Rear half of a toy robot's right forearm, which holds upper arm and fist together at fixed angles. x is outward from the robot's middle, h above the floor, d behind the seam.
- Front half: pegs of 2 mm at x 76, h 145 and x 98, h 146; 2.6 mm tapping screws from behind at x 89, h 158.5 and x 86, h 135.5.
- Upper arm: ends on a line from x 52, h 141.1 to x 96.5, h 180.8. Its tongue runs from x 81, h 167.5 to the upper screw.
- Fist: fills an arched opening below, about h 127 at x 87, falling to about h 123 at x 97. Its tongue runs from x 86, h 125 to the lower screw.
- Both tongues are 11 mm wide and reach d 2.2.
- The toy's carton allows x 125 at most.
- A child pulls the hand sideways with 70 N at h 108.5.
- 100,000 a year, in a finished colour.

The forearm works as a clamp. Two tubes stand from the shell to d 2.2, where they press on the tongues, and each screw so holds its limb and closes the seam at the same time. The heads lie in wells, on floors 1.3 mm thick. Slots 11.2 mm wide fit round the tongues and keep them from turning about their screws, which one screw alone couldn't do: at the upper one the pull makes 70 × 50 mm = 3.5 N·m.

I mould it in black ABS, with a 1.3 mm wall drawn to the rear. Two sockets take the front half's pegs.

The armour is part of the moulding: a layer 0.9 mm high with three plates on it, and a spine 2.4 mm proud along the outer seam. The room inside follows armour and spine outward, so the wall stays even, but for 0.7 mm more under the plates and 0.5 mm more under a flat plate at the elbow. The skin is steep where the plates sit, so their edges follow the pull. The spine reaches x 110, well within the carton.

CAD program (FreeCAD, mm):

```python
"""Right gauntlet back, lying on its seam: x is x, y is h and z is d."""

import math

import FreeCAD as App
import Part
from FreeCAD import Vector

WALL = 1.3
GAP = 0.2  # between mouldings that don't bear on each other
DRAFT = 1.0
PIN_DRAFT = 0.7  # in bores, on pegs and on seats
LEAN = math.tan(math.radians(1.5))  # the draft of a skin at its seam
LEAD_IN = 0.3
SKIRT = 2.5  # a skin runs on so far past its seam
HIGH = 48  # clear above every skin
LOCATOR_D, LOCATOR_BOSS = 2, 4  # of the pegs that locate two halves


def box(x0, x1, y0, y1, r=0):
    return [(x0, y0, r), (x1, y0, r), (x1, y1, r), (x0, y1, r)]


SCREW_CLEAR = 2.9
WELL_D, TUBE_D = 5.4, 8.4  # a head lies in a well
# y, x0, x1, depth and fullness of each section
GAUNTLET = ((112.5, 84, 101, 10.5, 0.58), (118, 77, 103.8, 13.6, 0.58), (125, 71.5, 106, 16.5, 0.58), (133, 67.5, 107.4, 18.7, 0.58), (142, 66, 107.6, 19.6, 0.58),
            (152, 68.3, 105.8, 19.2, 0.58), (160, 72.3, 103.2, 17.6, 0.58), (169, 76, 99.8, 14.8, 0.58), (176.5, 81, 97.3, 11, 0.58))
ELBOW_CUT = [(52, 141.1), (96.5, 180.8), (96.5, 215), (52, 215)]
WRIST_CUT = [(60, 88), (106.5, 88), (97.2, 123.5, 7), (87, 128, 16), (72, 124.2), (60, 122.5)]
ARMOUR = [(60, 136.3), (74, 135), (94, 132, 5), (100.4, 125, 6), (102.5, 114.5), (114, 114.5), (114, 175.5), (91.7, 165.5), (77.5, 156), (60, 139)]
ARMOUR_H, SPINE_H, SPINE_HALF, SPINE_X = 0.9, 2.4, 6, 95
ARMOUR_PLATES = [[(90, 153.2, 1.5), (101.2, 154, 1.5), (97, 166.6, 1.5), (89.6, 162.6, 1.5)],
                 [(90.6, 141.6, 1.5), (102.6, 143.6, 1.5), (101.6, 153, 1.5), (90, 152, 1.5)],
                 [(91.4, 134, 1.5), (101.6, 127.5, 1.5), (102.8, 142.4, 1.5), (90.8, 140.4, 1.5)]]
ELBOW_PLATE = [(78, 154.5), (92.4, 164.5), (90.5, 173.2, 1), (87.3, 171.2, 1), (78.7, 162.6, 1.5)]
SPINE_RIVETS, SPINE_NICKS = [(104.5, 159.2), (108.5, 138.4)], (151, 145.7)
GAUNTLET_SCREWS, GAUNTLET_PEGS = [(89, 158.5), (86, 135.5)], [(76, 145), (98, 146)]
TONGUE_W, TONGUE_T = 11, 2.2  # by which upper arm and fist are clamped
ELBOW_TONGUE = (81, 167.5)
WRIST_TONGUE = (86, 125)


def between(keys, rows, at):
    k = min(max(sum(key <= at for key in keys), 1), len(keys) - 1)
    t = (at - keys[k - 1]) / (keys[k] - keys[k - 1])
    return [a + (b - a) * t for a, b in zip(rows[k - 1], rows[k])]


def runs(rows):
    """The distance along a skin to each of its rows."""
    run = [0]
    for a, b in zip(rows, rows[1:]):
        run.append(run[-1] + math.hypot(b[0] - a[0], max(abs(v - u) for u, v in zip(a[1:4], b[1:4]))))
    return run


def faired(rows):
    """Close rows on curves that pass through the given ones and never overshoot them."""
    run = runs(rows)
    steps = [b - a for a, b in zip(run, run[1:])]
    rates = [[(v - u) / h for u, v in zip(a, b)] for a, b, h in zip(rows, rows[1:], steps)]
    slopes = [rates[0], *([2 * p * q / (p + q) if p * q > 0 else 0 for p, q in zip(a, b)] for a, b in zip(rates, rates[1:])), rates[-1]]
    fine = []
    for k, h in enumerate(steps):
        for t in (i / 12 for i in range(12)):
            weights = ((1 + 2 * t) * (1 - t) ** 2, t * (1 - t) ** 2 * h, t * t * (3 - 2 * t), t * t * (t - 1) * h)
            fine.append([sum(w * v for w, v in zip(weights, column)) for column in zip(rows[k], slopes[k], rows[k + 1], slopes[k + 1])])
    return [*fine, list(rows[-1])]


def inset_rows(rows, inset):
    """The rows of the surface that lies so far inside the given one (outside, if negative)."""
    heights, moved = [r[0] for r in rows], []
    low, high, pick = heights[0], heights[-1], min if inset > 0 else max
    for y, *_, full in rows:
        y += inset * (1 - 2 * (y - low) / (high - low))
        levels = [min(max(y + inset * math.sin(math.radians(a)), low), high) for a in range(-90, 91, 6)]
        near = [(between(heights, rows, v), math.copysign(math.sqrt(max(inset ** 2 - (v - y) ** 2, 0)), inset)) for v in levels]
        moved.append([y, -pick(-r[1] - c for r, c in near), pick(r[2] - c for r, c in near), pick(r[3] - c for r, c in near), full])
    return moved


def half_oval(y, x0, x1, depth, full, tilt):
    """One section of a skin; it leans in from the seam, and tilts along y."""
    foot = 0.3
    rise, reach, lead = 3 * full * (depth + foot), 1.5 * full * (x1 - x0), 20 * SKIRT
    points = [(x1 + LEAN * SKIRT, -SKIRT), (x1, -foot), ((x0 + x1) / 2, depth), (x0, -foot), (x0 - LEAN * SKIRT, -SKIRT)]
    ways = [(-lead * LEAN, lead), (-rise * LEAN, rise), (-reach, 0), (-rise * LEAN, -rise), (-lead * LEAN, -lead)]
    points = [Vector(x, y + tilt * z, z) for x, z in points]
    ways = [Vector(x, tilt * z, z) for x, z in ways]
    knots = [0, 0.04, 1.04, 2.04, 2.08]
    poles = []
    for point, way, before, knot, after in zip(points, ways, [knots[0], *knots], knots, [*knots[1:], knots[-1]]):
        poles += [point - way * ((knot - before) / 3), point + way * ((after - knot) / 3)]
    arch = Part.BSplineCurve()
    arch.buildFromPolesMultsKnots(poles, [4, 2, 2, 2, 4], knots, False, 3)
    return Part.Wire([arch.toShape(), Part.makeLine(points[-1], points[0])])


def skin(inset=0.0):
    """The half body of the gauntlet, or the one that lies so far inside it."""
    fine = inset_rows(faired(GAUNTLET), inset) if inset else faired(GAUNTLET)
    run, count = runs(fine), 22
    sections = []
    for i in range(count):
        row = between(run, fine, run[-1] * i / (count - 1))
        up = (row[0] - fine[0][0]) / (fine[-1][0] - fine[0][0])
        sections.append(half_oval(*row, math.tan(math.radians(PIN_DRAFT)) * (1 - 2 * up)))
    return Part.makeLoft(sections, True, False, False, 8)


def outline(corners, grow=0.0, z=0.0):
    """The wire round corners (x, y, radius), listed anticlockwise, grown all round."""
    points = [Vector(c[0], c[1], z) for c in corners]
    arcs = []
    for k, (corner, p) in enumerate(zip(corners, points)):
        into, out = (p - points[k - 1]).normalize(), (points[(k + 1) % len(points)] - p).normalize()
        turn = math.atan2(into.cross(out).z, into.dot(out))
        outward = Vector(into.y + out.y, -into.x - out.x, 0).normalize()
        p = p + outward * (grow / math.cos(turn / 2))
        radius = max(corner[2] + math.copysign(1, turn) * grow, 0.3) if len(corner) > 2 and corner[2] else 0
        back = radius * math.tan(abs(turn) / 2)
        arcs.append((p - into * back, p - outward * math.copysign(radius / math.cos(turn / 2) - radius, turn), p + out * back))
    edges = []
    for (start, middle, end), following in zip(arcs, [*arcs[1:], arcs[0]]):
        if (end - start).Length:
            edges.append(Part.Arc(start, middle, end).toShape())
        edges.append(Part.makeLine(end, following[0]))
    return Part.Wire(edges)


def prism(corners, z0=-2 * SKIRT, z1=HIGH, draft=DRAFT, grow=0.0, level=0.0):
    """An outline drawn from z0 to z1. It has its size at z = level, and narrows upward (widens, with a negative draft)."""
    return Part.makeLoft([outline(corners, grow - (z - level) * math.tan(math.radians(draft)), z) for z in (z0, z1)], True, True)


def cone(at, d, z0, z1, draft=PIN_DRAFT):
    """A round boss or bore that is d across at z0, and narrows toward z1 (widens, with a negative draft)."""
    base, up = Vector(at[0], at[1], z0), Vector(0, 0, 1)
    if draft:
        body = Part.makeCone(d / 2, d / 2 - (z1 - z0) * math.tan(math.radians(draft)), z1 - z0, base, up)
    else:
        body = Part.makeCylinder(d / 2, z1 - z0, base, up)
    return body.rotated(base, up, math.degrees(math.atan2(0.8, 0.6)))


def bar(a, b, width):
    """The outline of a strip from a to b, with round ends."""
    a, b = Vector(a[0], a[1], 0), Vector(b[0], b[1], 0)
    way = (b - a).normalize() * (width / 2)
    side = Vector(-way.y, way.x, 0)
    return [(p.x, p.y, 0.45 * width) for p in (a - way - side, b + way - side, b + way + side, a - way + side)]


def funnel(at, d, z, lead=LEAD_IN):
    """The lead-in at the mouth of a hole that runs from z upward."""
    return cone(at, d + 2 * lead + GAP, z - GAP / 2, z + lead + GAP, 45)


def open_side(room, seam=0.0):
    """A room, with all that lies behind the seam."""
    middle = room.BoundBox.Center
    return room.fuse(Part.makeBox(220, 220, HIGH, Vector(middle.x - 110, middle.y - 110, seam - HIGH)))


def well(at, floor):
    """The well in which a screw's head lies, with its clearance hole."""
    return cone(at, WELL_D, floor, HIGH, -PIN_DRAFT).fuse(cone(at, SCREW_CLEAR, -2 * SKIRT, floor + 1, 0))


def gauntlet_cuts(inset=0.0):
    return [prism(corners, draft=-PIN_DRAFT, grow=inset) for corners in (ELBOW_CUT, WRIST_CUT)]


def spine(inset=0.0):
    """A flat rib down the gauntlet's outer seam."""
    strip = prism(ARMOUR, -SKIRT / 2, SPINE_HALF - inset, grow=-0.2 - inset)
    return strip.common(prism(box(SPINE_X, 120, 100, 180))).common(skin(inset - SPINE_H))


def armour_plate(corners, lift):
    """A plate on the gauntlet's armour; the skin is steep there, so its edges follow the pull."""
    return skin(-ARMOUR_H - lift).common(prism(corners, 2, 26, 4 * DRAFT, -0.6, 16))


def gauntlet_body():
    """What the front and the back half have in common."""
    body = skin()
    body = body.fuse(skin(-0.5).common(prism(ELBOW_PLATE, 2, 26, 4 * DRAFT, level=14)))
    body = body.fuse(skin(-ARMOUR_H).common(prism(ARMOUR)))
    nick_floor = skin(0.4 - SPINE_H)
    body = body.fuse(spine().cut([prism(box(SPINE_X, 120, z - 0.4, z + 0.4), draft=-DRAFT).cut(nick_floor) for z in SPINE_NICKS]))
    body = body.fuse([cone(at, 1.3, SPINE_HALF - 0.5, SPINE_HALF + 0.5, 12) for at in SPINE_RIVETS])
    body = body.fuse([armour_plate(corners, 0.7) for corners in ARMOUR_PLATES])
    return body.cut(gauntlet_cuts())


def gauntlet_outside():
    return gauntlet_body().cut([well(at, TONGUE_T + WALL) for at in GAUNTLET_SCREWS])


def gauntlet_room():
    room = skin(WALL)
    room = room.fuse(skin(WALL - ARMOUR_H).common(prism(ARMOUR, grow=-WALL)))
    room = room.fuse(spine(WALL))
    return open_side(room.cut(gauntlet_cuts(WALL)))


def gauntlet_inside():
    # the notches that take tongues
    roots = (ELBOW_TONGUE, WRIST_TONGUE)
    notches = [prism(bar(root, screw, TONGUE_W), -1, TONGUE_T + 0.1, 0, 0.1) for root, screw in zip(roots, GAUNTLET_SCREWS)]
    # the tubes of screw wells, with their tips on what they clamp
    tubes = [cone(at, TUBE_D, TONGUE_T, HIGH, -PIN_DRAFT) for at in GAUNTLET_SCREWS]
    # the posts with the sockets for the front half's pegs
    posts = [cone(at, LOCATOR_BOSS, 0, HIGH, -0.6) for at in GAUNTLET_PEGS]
    sockets = [cone(at, LOCATOR_D + 0.15, -1, 6).fuse(funnel(at, LOCATOR_D + 0.15, 0)) for at in GAUNTLET_PEGS]
    return gauntlet_room().fuse(notches).cut(tubes + posts).fuse(sockets)


result = gauntlet_outside().cut(gauntlet_inside()).removeSplitter()
Part.show(result)
```
